Contacts 1, 4 and 7 of an RJ45 jack share this spring, which touches a plug's blade and carries the signal to the board. Depths are from the jack's face, heights from the board. The blade's edge comes to rest 4.28 mm high at a depth of 7.5 mm, and needs 1 to 2 N. In front, a comb slot 0.56 mm wide guides the spring at depths from 1.2 to 4.2 mm. The tail enters a 1 mm hole in the 1.6 mm board at a depth of 13.2 mm, 1.02 mm to the left of the blade seen from the front; above it, a plastic carrier 2.5 mm high can grip the root. Contacts lie 1.02 mm apart. Just behind the plug this one must cross over its left neighbour, whose top is 5.7 mm high at most. The room ends at a height of 13.7 mm; over contact 1, the plug's stop hangs down to 6.8 mm at depths from 8.45 to 9.95 mm. It must last 750 matings; 2,160,000 are needed a year.

Force, reach and the crossing all have to come from one strip. I stamp it from spring-hard phosphor bronze 0.5 mm thick, bent to an inside radius of 1 mm and gold plated for the wear.

The nose is 0.45 mm wide and rises at 18 degrees, so the blade wipes along it as the plug goes in. Unloaded, its top stands 0.55 mm above the blade's resting height.

Behind the plug the strip climbs at 48 degrees to a rounded knee about 8 mm high. On the way it steps 1.02 mm to the left, above its neighbour, and widens to 0.6 mm. That still leaves 0.42 mm between contacts side by side.

The climb also supplies the spring length. The upright leg runs straight for 4 mm below the knee's bend, with a lever of 5.7 mm. Leg, bend and slope together give about 0.34 mm per newton, so 0.55 mm makes 1.6 N; the range over real plugs must be tested. The root widens to 1.1 mm, to be pressed into the carrier.

CAD program (CadQuery, mm):

```python
"""Short jack contact."""

from math import cos, radians, sin, tan
import cadquery as cq

jack_open = (11.9, 6.8)
pin_pitch = 1.02
blade_depth = 6.02
jack_floor = 3.5
carrier_h = 2.5
tail_l = 3
contacts = {"Short": ((1, 4, 7), -pin_pitch, 13.2, 48, (1.1, 2.9), 0.55),
            "Straight": ((3, 6), 0, 14.6, 30, (1.1, 2.9), 0.7),
            "Long": ((2, 5, 8), pin_pitch, 16, 2, (2, 3.8), 0.72)}
contact_t, nose_w, spring_w, shank_w = 0.5, 0.45, 0.6, 1.1
nose_y, blade_y, kink_y, nose_slope = 2, 7.5, 9, 18


def bent(points, t, r, x, width):
    """Strip of sheet t thick about a middle line of three points, bent with the inside radius r, its width centred on x."""
    start, corner, end = (cq.Vector(*p) for p in points)
    before, after = (corner - start).normalized(), (end - corner).normalized()
    # half the thickness, towards the inside of the bend
    turn = cq.Vector(0, 0, 1 if before.cross(after).z > 0 else -1)
    n1, n2 = turn.cross(before) * (t / 2), turn.cross(after) * (t / 2)
    mitre = (n1 + n2) * (1 / (1 + before.dot(after)))
    inside, outside = corner + mitre, corner - mitre
    return (
        cq.Workplane("YZ", origin=(x - width / 2, 0, 0))
        .polyline([start + n1, inside, end + n2, end - n2, outside, start - n1])
        .close()
        .extrude(width)
        .edges(cq.selectors.NearestToPointSelector((x, inside.x, inside.y)))
        .fillet(r)
        .edges(cq.selectors.NearestToPointSelector((x, outside.x, outside.y)))
        .fillet(r + t)
    )


def along(start, length, angle):
    return start[0] + length * cos(radians(angle)), start[1] + length * sin(radians(angle))


def make_jack_contact(kind):
    """From the front: a sloping nose that the plug's blade wipes, a rise that widens and steps aside, a knee, a shank and a tail."""
    _, step, row, rise, (first, last), travel = contacts[kind]
    t, a = contact_t, radians(nose_slope)
    blade_z = jack_floor + jack_open[1] - blade_depth
    tip, kink = ((y, blade_z + travel - t / 2 / cos(a) + (y - blade_y) * tan(a)) for y in (nose_y, kink_y))
    knee = (row, kink[1] + (row - kink_y) * tan(radians(rise)))

    nose = bent([tip, kink, along(kink, first, rise)], t, 2 * t, 0, nose_w)
    slope = cq.Plane(
        origin=(0, *kink),
        xDir=(1, 0, 0),
        normal=(0, -sin(radians(rise)), cos(radians(rise))),
    )
    sidestep = (
        cq.Workplane(slope)
        .workplane(offset=-t / 2)
        .polyline([(-nose_w / 2, first), (nose_w / 2, first), (step + spring_w / 2, last), (step - spring_w / 2, last)])
        .close()
        .extrude(t)
    )
    spring = bent([along(kink, last, rise), knee, (row, -tail_l)], t, 2 * t, step, spring_w)
    shank = cq.Workplane("XY", origin=(step, row, 0)).box(shank_w, t, carrier_h, centered=(True, True, False))
    return nose.union(sidestep).union(spring).union(shank)


result = make_jack_contact("Short")
```
